- Carries charging current from a copper strip on a robot's front, through its cover, to a cable inside. It also holds the strip on.
- Datum: the strip's back face; depths run inward.
- The strip is 1.5 mm copper, 11 mm wide. Its outer face must stay smooth for the dock's contacts, so nothing may pass through it.
- Behind it: a plastic pad with a recess 8.6 mm across and 1.5 deep, then the plastic cover, whose inner face is at 7 mm. Both have 4.5 mm holes.
- Inside come an M4 nut (3.2 mm), a ring terminal for M4 (0.8 mm) and a second nut.
- 7 A for hours at a time.
- Two per robot, 400 a year.

Nothing may show on the strip's face, so the stud is soldered to its back. That asks for a metal that solders, conducts and threads well: free-cutting brass, turned from bar.

The head is 8 mm across and 1.5 thick. It gives 50 mm² of solder and sinks into the pad's recess, with 0.3 mm round it. Head and recess are both 1.5 mm, so the solder, about 0.1 mm thick, keeps the strip that far off the pad. This does no harm: the head bears on the recess's floor, and the nut's pull does not load the solder.

The length follows from the stack: 7 + 3.2 + 0.8 + 3.2 = 14.2 mm. At 15 mm the second nut is fully engaged. The M4 thread runs 10 mm from the tip, so it begins 2 mm before the cover's inner face and the first nut can clamp the plastic. A 0.5 mm chamfer starts the nuts.

The thread's core is about 7.7 mm², so 7 A is 0.9 A/mm², and the stud stays cool.

CAD program (CadQuery, mm):

```python
"""Contact stud."""

import cadquery as cq

BREAK = 0.5  # lead-in chamfers

STUD_HEAD = (8, 1.5)
STUD_L = 15

result = (
    cq.Workplane("XY")
    .circle(STUD_HEAD[0] / 2)
    .extrude(STUD_HEAD[1])
    .faces(">Z")
    .workplane()
    .circle(4 / 2)
    .extrude(STUD_L - STUD_HEAD[1])
    .faces(">Z")
    .chamfer(BREAK)
)
```
